- Pressure tube of a small guided air cylinder, clamped between two end caps 45.4 mm apart. 5,000 a year.
- Datum: bore axis and front end face; the port side faces -y.
- A piston with a 25 mm lip seal slides in it. Each cap enters 3.25 mm with a 24.94 mm spigot and an O-ring of 1 mm cord.
- M8 × 1 screws enter 12.2 mm: at (13, 13) and (-13, -13) in front, and at all four (±13, ±13) at the rear. Their 8.1 mm shanks enter 1.4 mm and must locate the caps; the thread starts at 2.6 mm.
- Guide rods of 5.96 mm move freely at (13, -13) and (-13, 13), down to 31.8 mm from the front.
- The three sides without ports take switches: slot mouth 5.5 mm, inside 6.5 mm, depth 5.5 mm.
- 10 bar working, 15 bar proof, -20 to +80 °C.
- Outside within 45 mm square; keep it light.

Slots, bore and corner passages all run lengthwise, so I extrude the section in 6063-T6 and machine only what needs accuracy. The outline is 39.5 mm square.

That leaves 1.75 mm between slot and bore. Hoop stress at proof pressure is about 1.5 × 12.5/1.75 = 11 MPa. Seven hollow channels save mass behind a 1.3 mm skin and a 1.8 mm bore wall.

The bore is honed and anodised to 25 H8, Ra 0.4, for the lip seal. A 30° lead-in, 0.5 mm long, helps seals and O-rings enter at both ends.

Each corner channel is drilled to 7 mm: core size for M8 × 1 and free passage for a guide rod. The threads run to 14 mm, beyond the screw tips. Ahead of them, seats 8.2 mm wide and 3.2 mm deep receive the locating shanks and clear the start of the screw thread.

The part in CadQuery (millimetres):

```python
"""Barrel. Front end at z = 0."""

import math
import cadquery as cq

BORE = 25
BODY_LENGTH = 69
EDGE = 0.3  # chamfer at the mouths of seats
BREAK = 0.15  # chamfer on the outlines; it marks the seams
PITCH = {4: 0.7, 5: 0.8, 6: 1, 8: 1}
SEAL_LEAD = math.tan(math.radians(30))  # slope of the lead-ins that seals pass
LEAD_IN = 0.5  # at both ends of the bore
WIDTH = 39.5
HALF = WIDTH / 2
PORT_FLAT = 35  # width of the port face and of the face opposite
SHOULDER_R = 12  # the other two sides curve into them
CORNER_R = 0.5
DIE_R = 0.4
SLOTS = 3
SLOT_MOUTH = 5.5
SLOT_WIDTH = 6.5
SLOT_DEPTH = 5.5
SLOT_LIP = 1.6
BOLT_SQUARE = 26
GUIDE_CORNERS = [(s * BOLT_SQUARE / 2, -s * BOLT_SQUARE / 2) for s in (1, -1)]
SCREW_CORNERS = [(s * BOLT_SQUARE / 2, s * BOLT_SQUARE / 2) for s in (1, -1)]
CORNERS = SCREW_CORNERS + GUIDE_CORNERS
SCREW_THREAD = 8  # M8 x 1
SCREW_HOLE_D = 8.2  # H7 in caps and barrel
CAP_THICK = 11.8
BARREL_LENGTH = BODY_LENGTH - 2 * CAP_THICK
CHANNEL_D = SCREW_THREAD - PITCH[SCREW_THREAD]  # corner channels, extruded smaller and drilled to the thread's core
CHANNEL_THREAD_DEPTH = 14
SHANK_SEAT_DEPTH = 3.2  # past the run-out of the screw's thread
BORE_WALL = 1.8  # walls round the hollow channels
SKIN = 1.3
HOLLOW_R = 0.8


def body_outline():
    """The outline that barrel and caps share, without its slots."""
    drop = (WIDTH - PORT_FLAT) / 2
    side = HALF - math.sqrt(SHOULDER_R**2 - (SHOULDER_R - drop) ** 2)
    return (
        cq.Workplane("XY")
        .moveTo(-PORT_FLAT / 2, HALF)
        .lineTo(PORT_FLAT / 2, HALF)
        .radiusArc((HALF, side), SHOULDER_R)
        .lineTo(HALF, -side)
        .radiusArc((PORT_FLAT / 2, -HALF), SHOULDER_R)
        .lineTo(-PORT_FLAT / 2, -HALF)
        .radiusArc((-HALF, -side), SHOULDER_R)
        .lineTo(-HALF, side)
        .radiusArc((-PORT_FLAT / 2, HALF), SHOULDER_R)
        .close()
    )


def slotted_body():
    """The barrel has lipped T-slots."""
    mouth, width = SLOT_MOUTH / 2, SLOT_WIDTH / 2
    flank = [(1, mouth), (-SLOT_LIP, mouth), (mouth - width - SLOT_LIP, width), (-SLOT_DEPTH, width)]
    slot = (
        cq.Workplane("XY", origin=(HALF, 0, 0))
        .polyline(flank + [(u, -v) for u, v in reversed(flank)])
        .close()
        .extrude(BARREL_LENGTH)
    )
    body = body_outline().extrude(BARREL_LENGTH).edges("|Z and (>Y or <Y)").fillet(CORNER_R)
    for i in range(SLOTS):
        body = body.cut(slot.rotate((0, 0, 0), (0, 0, 1), 90 * i))

    def on_slot(edge):
        beside = min(abs(edge.Center().x), abs(edge.Center().y))
        return min(abs(beside - mouth), abs(beside - width)) < 0.0001

    return body.edges("|Z").filter(on_slot).fillet(DIE_R)


def barrel_hollows():
    length, width = WIDTH - 2 * SKIN, BOLT_SQUARE - SCREW_THREAD - 2 * SKIN
    slot_walls = (
        cq.Workplane("XY")
        .polarArray(HALF, 0, 90 * (SLOTS - 1), SLOTS)
        .rect(2 * (SLOT_DEPTH + BORE_WALL), SLOT_WIDTH + 2 * SKIN)
        .extrude(BARREL_LENGTH)
    )
    return (
        cq.Workplane("XY")
        .rect(length, width)
        .extrude(BARREL_LENGTH)
        .union(cq.Workplane("XY").rect(width, length).extrude(BARREL_LENGTH))
        .cut(slot_walls)
        .cut(cq.Workplane("XY").circle(BORE / 2 + BORE_WALL).extrude(BARREL_LENGTH))
        .edges("|Z")
        .fillet(HOLLOW_R)
    )


def holes(corners, z, diameter, depth):
    """Round tools at the corners, from height z; a negative depth goes down."""
    return cq.Workplane("XY", origin=(0, 0, z)).pushPoints(corners).circle(diameter / 2).extrude(depth)


mouth = BORE / 2 + LEAD_IN * SEAL_LEAD
bore = (
    cq.Workplane("XZ")
    .polyline([
        (0, 0), (mouth, 0), (BORE / 2, LEAD_IN), (BORE / 2, BARREL_LENGTH - LEAD_IN), (mouth, BARREL_LENGTH), (0, BARREL_LENGTH),
    ])
    .close()
    .revolve(360, (0, 0, 0), (0, 1, 0))
)

barrel = (
    slotted_body()
    .faces("<Z or >Z")
    .edges()
    .chamfer(BREAK)
    .cut(barrel_hollows())
    .cut(bore)
    .cut(holes(CORNERS, 0, CHANNEL_D, BARREL_LENGTH))
)

# Threads of the collar screws, and the seats of their shanks
for corners, z, inward in ((SCREW_CORNERS, 0, 1), (CORNERS, BARREL_LENGTH, -1)):
    barrel = barrel.cut(holes(corners, z, SCREW_THREAD, inward * CHANNEL_THREAD_DEPTH))
    barrel = barrel.cut(holes(corners, z, SCREW_HOLE_D, inward * SHANK_SEAT_DEPTH))

barrel = (
    barrel.faces("<Z or >Z")
    .edges("%CIRCLE")
    .filter(lambda e: CHANNEL_D - 0.001 < 2 * e.radius() < SCREW_HOLE_D + 0.001)
    .chamfer(EDGE)
)

result = barrel
```
